Two upright posts hold the rear corners of three food trays on a delivery robot, so 1,000 are needed a year.

Each stands on the steel deck, which is the datum. At 693 mm above it a corner piece, 25 wide and 30 deep in outline, leads over to the front rail; it has a spigot 21.7 wide, 16 deep and 12 long that enters the post. A sill butts against the post's front at the foot. The trays are fixed to the inner face with M5 screws at heights of 220, 451 and 660.

Each tray carries 10 kg, half of it on this side, and the robot brakes at 1.3 m/s². The posts are seen by guests, grabbed by staff and wiped with detergent.

The corner piece fixes the outline at 25 x 30 mm, and its spigot asks for a hollow end about 22 wide. That is a steel tube with a 1.5 mm wall, which leaves the spigot 0.3 of play. S235 welds to sill and corner, and takes a white coat.

Strength is ample. Braking pushes with 5 kg x 1.3 m/s² = 6.5 N at each tray; about the foot that is 8.7 N m, or 7 MPa even if the post stood alone. The wall is there for welding and for grabbing hands.

The work is two square saw cuts, 693 apart, and three holes in the inner wall only, so the outside stays closed and easy to wipe. A 1.5 mm wall can't hold an M5 thread, so each hole takes a blind rivet nut with a 7 mm shank; it is drilled 7.2, because the coat takes off 0.2.

The model, in CadQuery:

```python
"""Rear post."""

import cadquery as cq

COAT = 0.2  # what the powder takes off a hole
DECK_Z = 389
TUBE_W, TUBE_D, TUBE_WALL, TUBE_R = 25, 30, 1.5, 2
FRAME_TOP = 1112
REAR_POST_L = FRAME_TOP - TUBE_D - DECK_Z
RIVET_D = 7
RIVET_HOLE = RIVET_D + COAT  # 7 as coated
TRAYS_Z = (598, 829, 1038)
TRAY_SCREW_Z = 11


def holes(d, places, plane, reach=10):
    """Holes through all that lies within reach of the plane."""
    return plane.pushPoints(places).circle(d / 2).extrude(reach, both=True)


def tube(wall, length, size=(TUBE_W, TUBE_D)):
    bore = (
        cq.Workplane("XY")
        .rect(size[0] - 2 * wall, size[1] - 2 * wall)
        .extrude(length)
        .edges("|Z")
        .fillet(max(TUBE_R - wall, 0.5))
    )
    return cq.Workplane("XY").rect(*size).extrude(length).edges("|Z").fillet(TUBE_R).cut(bore)


TRAY_SCREWS_Z = [z + TRAY_SCREW_Z for z in TRAYS_Z]

post = tube(TUBE_WALL, REAR_POST_L).cut(
    holes(
        RIVET_HOLE,
        [(0, z - DECK_Z) for z in TRAY_SCREWS_Z],
        cq.Workplane("YZ", origin=(-TUBE_W / 2, 0, 0)),
    )
)

result = post
```
